- Shuts a quadcopter's battery bay at the tail; opened by finger, without tools.
- Datum: hinge axis, mid width; x forward, z up.
- Hinge: two U-shaped cradles, 2.5 wide, from 12 to 14.7 on each side; loaded from above, then covered.
- Opening: 32.4 wide, from the belly at z -0.4 up a 45 degree stern, from (-2.2, -0.4) to (-17.3, 14.7); between the cradles it reaches forward to x 3.3.
- Above it stands a fixed tail wall, x -20.2 to -19.3, lower edge at z 19.7.
- Battery: 32 g, 30 wide, rear end at x -2.0, z 2.0 to 11.0. Its lead leaves there at z 9.8. The door keeps it in, also in a 0.5 m drop.
- It must swing 180 degrees, clear of the battery's way out.
- 100,000 a year.

I want hinge, latch and battery stop in one ABS moulding, drawn along x so that no slides are needed. The 0.9 mm skin follows belly and stern, with 0.25 mm of gap at each side. Two 2.4 mm pins drop into the cradles.

The latch is a U spring on the top edge, 1 mm thick and 14 mm wide at its barb. The barb stands 0.8 mm up behind the tail wall, with a square face, so a push from the battery can't cam it open. The tip sticks out under the wall for a finger. A push of 3 N is plenty to free it, and the bend then sees 3 x 16.3 / 2.13 = 23 MPa, or about 31 on the inside of so tight a curve, which ABS bears for a moment.

The door must go a little past its place before the barb springs in, so its top edge stays 1 mm below the wall. A hollow pad, 21 mm wide, ends 0.2 mm behind the cell and stops at z 8.3, under the lead. The drop is still to be tested.

The model, in FreeCAD:

```python
"""Battery door, drawn in the drone's frame: the brief's datum, the hinge axis at mid width, lies at x -31, y 0, z 64.7."""

import math
import FreeCAD as App
import Part
from FreeCAD import Vector

WALL = 0.9
CORE_DRAFT = 0.55
SHUT_DRAFT = 3
PLAY = 0.1
SEAM_Z = 80
TAIL_SLOPE = [(-48.3, SEAM_Z), (-51.2, 83.2), (-53.8, 87.4), (-55.4, 91.4)]  # rear edge of the canopy's sides, x and z; the door uses only the first x
TAIL_WALL_X, TAIL_WALL_Z = -51.2, 84.4
BELLY_Z = 64.3
BELLY_DROP = 0.6
BAY_Y = 16.2
HINGE_X = -31
HINGE_Z = 64.7
TRUNNION_D = 2.4
KNUCKLE_Y = 12
KNUCKLE_L = 3.6
DOOR_PLAY = 0.25
DOOR_NOTCH = 4
DOOR_OVERTRAVEL = 1  # between the door's top edge and the tail wall: pushed shut, the door goes past its place until the barb has sprung in
DOOR_PAD_X, DOOR_PAD_W, DOOR_PAD_TOP = -33.2, 21, 73
LATCH_X, LATCH_TIP, LATCH_W, LATCH_T, LATCH_GAP, LATCH_SLIT = -40, -55, 14, 1, 1.6, 1  # a U spring: 3 N on its tip frees the barb
BARB = 0.8
BARB_X = TAIL_WALL_X + WALL + PLAY
LATCH_Z = TAIL_WALL_Z - DOOR_PLAY - PLAY - LATCH_T - LATCH_GAP / 2


def polyline(*points):
    """An open wire through (x, z) corners at mid width."""
    return Part.makePolygon([Vector(x, 0, z) for x, z in points])


def slab(wire, half):
    """A closed wire at mid width, extruded by half to each side."""
    return Part.Face(wire).translated(Vector(0, -half, 0)).extrude(Vector(0, 2 * half, 0))


def trimmed(shape, point, normal):
    """The shape without what lies beyond the plane, on the side its normal points to."""
    beyond = Part.makeBox(400, 400, 200, Vector(-200, -200, 0))
    place = App.Placement(point, App.Rotation(Vector(0, 0, 1), normal))
    return shape.cut(beyond.transformed(place.toMatrix()))


def moved_in(points, inset):
    """An open line of corners, moved to its right by inset."""
    points = [Vector(x, y, 0) for x, y in points]
    normals = [Vector(b.y - a.y, a.x - b.x, 0).normalize() for a, b in zip(points, points[1:])]
    pairs = zip(normals[:1] + normals, normals + normals[-1:])
    moved = [p + (m + n) * (inset / (1 + m.dot(n))) for p, (m, n) in zip(points, pairs)]
    return [(p.x, p.y) for p in moved]


def door_line():
    """The door's outer face, x and z from the hinge upward."""
    top = TAIL_SLOPE[0][0] + 0.05, SEAM_Z - BELLY_DROP
    return [(HINGE_X, BELLY_Z), (top[0] + top[1] - BELLY_Z, BELLY_Z), top, (TAIL_WALL_X, TAIL_WALL_Z - DOOR_OVERTRAVEL)]


def door_pad(inset):
    """The broad face that shuts the battery in, or with inset the hollow behind it."""
    depth = 12
    wires = []
    for d in (0, depth):
        grow = d * math.tan(math.radians(CORE_DRAFT))
        x = DOOR_PAD_X - inset - d
        y = DOOR_PAD_W / 2 - inset + grow
        h = DOOR_PAD_TOP - BELLY_Z - inset + grow
        corners = [(-y, -h), (y, -h), (y, h), (-y, h), (-y, -h)]
        wires.append(Part.makePolygon([Vector(x, a, BELLY_Z + b) for a, b in corners]))
    return Part.makeLoft(wires, True, True)


def latch_sides(draft):
    """Planes through the latch's widest place, at the barb; with a positive draft they close in toward the bend."""
    return [(Vector(BARB_X, side * LATCH_W / 2, 0), Vector(math.tan(math.radians(draft)), side, 0)) for side in (1, -1)]


def door_latch():
    """A U spring on the door's top. Its square barb stands behind the tail wall until a finger presses the tip down."""
    slope, inner, outer = math.tan(math.radians(CORE_DRAFT)), LATCH_GAP / 2, LATCH_GAP / 2 + LATCH_T
    leg = lambda x, r: (x, LATCH_Z + r + math.copysign((LATCH_X - x) * slope, r))
    (x0, z0), (x1, z1) = door_line()[2:]
    foot = lambda r: leg(x0 + (x1 - x0) * (LATCH_Z + r - z0) / (z1 - z0) + 0.15, r)
    back, crest = leg(BARB_X, outer), TAIL_WALL_Z + BARB

    def bend(r):
        """Half a circle from the leg at r to the other one."""
        return Part.Arc(Vector(LATCH_X, 0, LATCH_Z + r), Vector(LATCH_X + abs(r), 0, LATCH_Z),
                        Vector(LATCH_X, 0, LATCH_Z - r)).toShape()

    lower = polyline(leg(LATCH_X, -inner), foot(-inner), foot(-outer), leg(LATCH_X, -outer))
    upper = polyline(leg(LATCH_X, outer), leg(BARB_X + 2.6, outer), (BARB_X + 0.6, crest), (BARB_X, crest), back,
                     (LATCH_TIP, back[1] - (BARB_X - LATCH_TIP) * slope), leg(LATCH_TIP, inner), leg(LATCH_X, inner))
    latch = slab(Part.Wire([bend(inner)] + lower.Edges + [bend(-outer)] + upper.Edges), LATCH_W / 2 + 1)
    for point, normal in latch_sides(SHUT_DRAFT) + latch_sides(-CORE_DRAFT):
        latch = trimmed(latch, point, normal)
    return latch


half, line = BAY_Y - DOOR_PLAY, door_line()
outward = Vector(-1, 0, -1).normalize()
pad = trimmed(door_pad(0), Vector(line[2][0], 0, line[2][1]) - outward * (WALL / 2), outward)

inner = moved_in(line, WALL)
door = slab(polyline(*line, (line[-1][0] + WALL + PLAY, line[-1][1]), *inner[-2::-1], line[0]), half)
for side in (1, -1):
    y = side * (KNUCKLE_Y - DOOR_PLAY + 5)
    door = door.cut(Part.makeBox(2 * DOOR_NOTCH, 10, 8, Vector(HINGE_X - DOOR_NOTCH, y - 5, HINGE_Z - 4)))
slot_w = LATCH_W + 2 * LATCH_SLIT
door = door.cut(Part.makeBox(30, slot_w, 10, Vector(LATCH_X - 15, -slot_w / 2, LATCH_Z - LATCH_GAP / 2 - LATCH_T + 0.3)))
door = door.multiFuse([pad, door_latch()]).removeSplitter()

# a web between the pad and the hinge
top = HINGE_Z + TRUNNION_D / 2
web = polyline((HINGE_X, HINGE_Z), (HINGE_X, top), (DOOR_PAD_X - 1.5, top + 0.04), (DOOR_PAD_X, HINGE_Z), (HINGE_X, HINGE_Z))
door = door.fuse(slab(web, KNUCKLE_Y - DOOR_PLAY)).removeSplitter()
door = door.cut(door_pad(WALL))

r, end = TRUNNION_D / 2, KNUCKLE_Y + KNUCKLE_L - WALL - DOOR_PLAY
along = Vector(0, 1, 0)
trunnion = Part.makeCylinder(r, 2 * (end - 0.3), Vector(HINGE_X, 0.3 - end, HINGE_Z), along).multiFuse([
    Part.makeCone(r - 0.3, r, 0.3, Vector(HINGE_X, -end, HINGE_Z), along),
    Part.makeCone(r, r - 0.3, 0.3, Vector(HINGE_X, end - 0.3, HINGE_Z), along),
])
door = door.fuse(trunnion).removeSplitter()

result = door
Part.show(result)
```
